Behind the pivot block of a robot's spring balancer, a steel yoke runs to and fro under up to 96 kN, and a guard must keep hands and dirt out of its path. Seen from behind and measured from the block's centre, the yoke is a flat oval 240 mm wide and 72 mm high that comes as far as 201 mm behind the block's rear face; the block has four M10 threads, 15 mm deep, 143 mm to each side and 24 mm up and down, and two walls 400 mm apart stand beside it. The guard's rear end gets a separate lid held by the same long screws, nothing leans on it but a fitter's hand, and 150 a year are wanted.

The yoke's path is a straight oval tunnel, so the guard is a length of oval tube with one section throughout. That suits an extrusion in 6063-T6: 150 × 0.204 = 31 m a year comes from one short press run, and each guard needs only a saw cut. Bent sheet would need a seam and separate brackets for the screws.

The tube is 336 × 88 mm with 5 mm walls. Inside it is 78 mm high, which leaves 3 mm above and below the yoke. Both are guided by the same block, so this gap holds along the stroke. A length of 204 mm leaves 3 mm behind the yoke's last position.

Four round ports of 22 mm, with 13 mm holes, are part of the section. The long M10 screws pass through them and clamp the tube on its end faces, so they never touch the moving yoke. The guard weighs about 2.6 kg.

CAD program (FreeCAD, mm):

```python
"""Balancer guard. An extruded oval tube with four screw ports."""

import math

import FreeCAD as App
import Part
from FreeCAD import Vector


def corners(u, v):
    return [(a * u, b * v) for a, b in ((1, 1), (-1, 1), (-1, -1), (1, -1))]


def slot(length, width, height):
    r = width / 2
    c = length / 2 - r
    edges = [
        Part.LineSegment(Vector(-c, -r, 0), Vector(c, -r, 0)).toShape(),
        Part.Arc(Vector(c, -r, 0), Vector(c + r, 0, 0), Vector(c, r, 0)).toShape(),
        Part.LineSegment(Vector(c, r, 0), Vector(-c, r, 0)).toShape(),
        Part.Arc(Vector(-c, r, 0), Vector(-c - r, 0, 0), Vector(-c, -r, 0)).toShape(),
    ]
    return Part.Face(Part.Wire(edges)).extrude(Vector(0, 0, height))


guard_size, guard_wall, guard_length, guard_port, guard_spots = (336, 88), 5, 204, (22, 13), corners(143, 24)

guard = slot(*guard_size, guard_length)
guard = guard.cut(slot(*(v - 2 * guard_wall for v in guard_size), guard_length))

ports = []
holes = []
for x, y in guard_spots:
    port = Part.makeCylinder(guard_port[0] / 2, guard_length, Vector(x, y, 0))
    # turn the seam into the wall
    port.rotate(Vector(x, y, 0), Vector(0, 0, 1), math.degrees(math.atan2(y, x)))
    ports.append(port)
    holes.append(Part.makeCylinder(guard_port[1] / 2, guard_length, Vector(x, y, 0)))

guard = guard.multiFuse(ports).removeSplitter()
guard = guard.cut(holes)

result = guard
Part.show(result)
```
